A pallet truck's fork is a downward-open channel of 6 mm mild steel, 165 mm wide. Its sides reach from 35 to 85 mm above the floor, and down to 10 round the roller arm's pin, which passes through them. Alone it would yield under the rated load; this part stiffens one side wall from within.
- Bending: 2.1 kN m in each fork, about 600 mm behind the heel plate.
- Length available: 1,067 mm from the heel plate's rear face to the rounded nose.
- The roller arm turns on a 20 mm pin, 855 mm behind that face and 29 mm above the floor. Each side of the fork takes 12 kN from it. The pin must neither turn nor wander.
- Room: 16 mm from the wall to the moving linkage, apart from the arm's hub, which is made to suit this part; nothing lower than 8 mm above the floor. The channel's upper bends have 8 mm inside radius.
- A 4 mm sensor lead lies along the top edge and turns off at the nose end.
- 600 a year.

Sixteen millimetres of room takes a 12 mm plate and leaves 4 for the linkage. With such a plate on both walls, bending at the stated moment falls to about 104 MPa; the bare channel would see 264. I use S355, laser cut, because the plate also carries the arm's pin: 12 kN on 20 x 12 mm is 50 MPa, even if the thin wall helps nothing.

The plate runs the whole 1,067 mm. Its top stops 71 mm above the floor, just under the channel's bend, so it lies flat on the wall. Most of it is 36 mm high. Round the pin it drops to 10 mm above the floor, which leaves 9 mm of metal under the hole.

An M6 set screw from below locks the pin. The hole itself is reamed after welding. At the nose, the upper corner is rounded to 8 mm so that it can't cut the lead.

CAD program (FreeCAD, mm):

```python
"""Fork rail. y runs toward the nose, with the heel plate's rear face at y = 530; z is the height above the floor."""

import math
import FreeCAD as App
import Part
from FreeCAD import Vector

UP = Vector(0, 0, 1)
RIGHT = Vector(1, 0, 0)
FORK_W = 165
FORK_L = 1150
FORK_TOP = 85
FORK_LOW = 35
FORK_T = 6
FORK_R = 8
HEEL_Y = 530
NOSE_Y = HEEL_Y + FORK_L - FORK_W / 2
LUG_LOW, LUG_RUN = 10, (1210, 1305, 1490)  # the side wall drops round the arm's pivot
FORK_RAIL_T = 12
RAIL_END_R = 8  # the tip sensor's cable leaves the rail over this corner
ARM_PIVOT = (1385, 29)
AXLE_D = 20


def outline(*points):
    """A polygon in (y, z) at x = 0; a third number rounds that corner."""
    runs = []
    for before, here, after in zip(points[-1:] + points[:-1], points, points[1:] + points[:1]):
        p = Vector(0, here[0], here[1])
        if len(here) < 3 or not here[2]:
            runs.append([p])
            continue
        a, b = [(Vector(0, q[0], q[1]) - p).normalize() for q in (before, after)]
        half = a.getAngle(b) / 2
        reach = here[2] / math.tan(half)
        middle = (a + b).normalize() * (here[2] / math.sin(half) - here[2])
        runs.append([p + a * reach, p + middle, p + b * reach])
    edges = []
    for run, following in zip(runs, runs[1:] + runs[:1]):
        if len(run) == 3:
            edges.append(Part.Arc(*run).toShape())
        if (run[-1] - following[0]).Length > 1e-6:
            edges.append(Part.LineSegment(run[-1], following[0]).toShape())
    return Part.Face(Part.Wire(edges))


def fork_side(top, end_r=0):
    """The side of a fork up to a height, with the lug for the roller arm."""
    return outline(
        (HEEL_Y, top),
        (HEEL_Y, FORK_LOW),
        (LUG_RUN[0], FORK_LOW, 60),
        (LUG_RUN[1], LUG_LOW, 60),
        (LUG_RUN[2], LUG_LOW, 60),
        (NOSE_Y, FORK_LOW),
        (NOSE_Y, top, end_r),
    )


def make_fork_rail():
    """Doubles each side wall from inside."""
    side = fork_side(FORK_TOP - FORK_T - FORK_R, RAIL_END_R)
    rail = side.translated(RIGHT * (-FORK_RAIL_T / 2)).extrude(RIGHT * FORK_RAIL_T)
    axle = Part.makeCylinder(AXLE_D / 2, FORK_RAIL_T, Vector(-FORK_RAIL_T / 2, *ARM_PIVOT), RIGHT)
    pin = Part.makeCylinder(6 / 2, ARM_PIVOT[1] - LUG_LOW, Vector(0, ARM_PIVOT[0], LUG_LOW), UP)
    return rail.cut(axle).cut(pin)


result = make_fork_rail()
Part.show(result)
```
